A drone's arm folds by hand through 130 degrees, outdoors, on a pin that also holds down the brake springs of the joint. Heights count from the joint's mid-plane. The lower ear is reamed to 4.00 mm and runs from −4.5 to −12.7 mm. The moving tongue fills ±3.5 mm, with a 4.2 mm eye. The upper ear is tapped M6 × 0.75 from +4.0 to +8.5 mm. Disc springs with a 4.2 mm bore sit in the tongue, and their upper edge must be held at +3.35 mm, where they push up with 840 N. A locking sleeve slides over the joint, so nothing may stand above +8.5 mm. Each frame has four such joints, 1,200 in a year.

One turned piece can do all of it: a threaded head in the upper ear, a shoulder on the springs and a shank in the lower ear. The head is M6 × 0.75 and 5 mm long. With its shoulder at +3.35 its top is at +8.35, just under the limit, so the driver gets a slot, 1 mm wide and 1.5 mm deep.

The shank is 3.95 mm, a close running fit in the reamed ear, and 12 mm long. It ends at −8.65, so it stands about 4 mm deep in the ear. A 0.8 mm chamfer helps it find the hole through springs and eye.

With 0.4 mm chamfers on the head, the shoulder is a narrow ring from 3.95 to 5.2 mm. The springs' edge rubs there under 840 N, so I use 420 stainless, hardened to 50 HRC after cutting, which also stands the rain.

CAD program (FreeCAD, mm):

```python
"""Hinge pin. Its threaded head presses the disc springs with its shoulder, at z = 0; it is set with threadlocker."""

import FreeCAD as App
import Part
from FreeCAD import Vector

LEAD_IN = 0.4
PIN_PLAY = 0.05
PIN_D, PIN_L, PIN_HEAD_D, PIN_HEAD_L, PIN_SLOT = 4, 12, 6, 5, (1, 1.5)

head = Part.makeCylinder(PIN_HEAD_D / 2, PIN_HEAD_L)
head = head.makeChamfer(LEAD_IN, [e for e in head.Edges if isinstance(e.Curve, Part.Circle)])

shank = Part.makeCylinder((PIN_D - PIN_PLAY) / 2, PIN_L, Vector(0, 0, -PIN_L))
shank = shank.makeChamfer(2 * LEAD_IN, [e for e in shank.Edges if e.BoundBox.ZMax < -PIN_L + 0.01])

pin = head.fuse(shank).removeSplitter()

slot_width, slot_depth = PIN_SLOT
slot = Part.makeBox(
    2 * PIN_HEAD_D, slot_width, 2 * slot_depth,
    Vector(-PIN_HEAD_D, -slot_width / 2, PIN_HEAD_L - slot_depth),
)
pin = pin.cut(slot)

result = pin
Part.show(result)
```
